Two 6206 ball bearings carry a propeller on a fixed steel shaft of 30 mm. Something has to keep their inner rings apart, and that is your part; 20 a year.

The inner rings are 40 mm outside. The outer rings are held apart by an aluminium sleeve 40 mm long with a 55 mm bore, which turns round your part. Your length must match that sleeve's, cold and warm, or the bearings get loaded against each other. An M20 nut clamps the inner rings and your part together with about 20 kN. The part stands still, and the bearings run warm from the engine behind them.

The outer sleeve sets both length and material. I make this one 40 mm long and also of aluminium, 6061-T6, so that the two grow alike when the bearings warm up. A steel spacer would stay shorter and side-load the balls.

The outside is 37 mm, inside the inner ring's 40, so it cannot touch the seal, and the turning sleeve is 9 mm away. The bore is 30.3 mm and slides over the shaft.

The 0.5 mm chamfers leave end faces from 31.3 to 36 mm in diameter. The inner ring's own bore corner is rounded by up to 1.5 mm, so the two may touch only from 33 to 36 mm, 163 mm². The nut's 20 kN puts 123 MPa on that, about half of what the metal stands.

It is turned from bar and faced to length, because the ends must be parallel, and then anodised. Ordinary turning can leave it 0.1 mm longer or shorter than the outer sleeve, which would load the bearings. So the two are made as a pair, and after anodising their lengths must agree within 0.01 mm.

The part in CadQuery (millimetres):

```python
"""Inner spacer."""

import cadquery as cq

INNER_SPACER = 37, 30.3, 40  # outside diameter, bore, length
LEAD_IN = 0.5

outside, inside, length = INNER_SPACER

# a tube with a lead-in on each edge that is met from an end
result = (
    cq.Workplane("XY")
    .circle(outside / 2)
    .circle(inside / 2)
    .extrude(length)
    .faces("|Z")
    .edges()
    .chamfer(LEAD_IN)
)
```
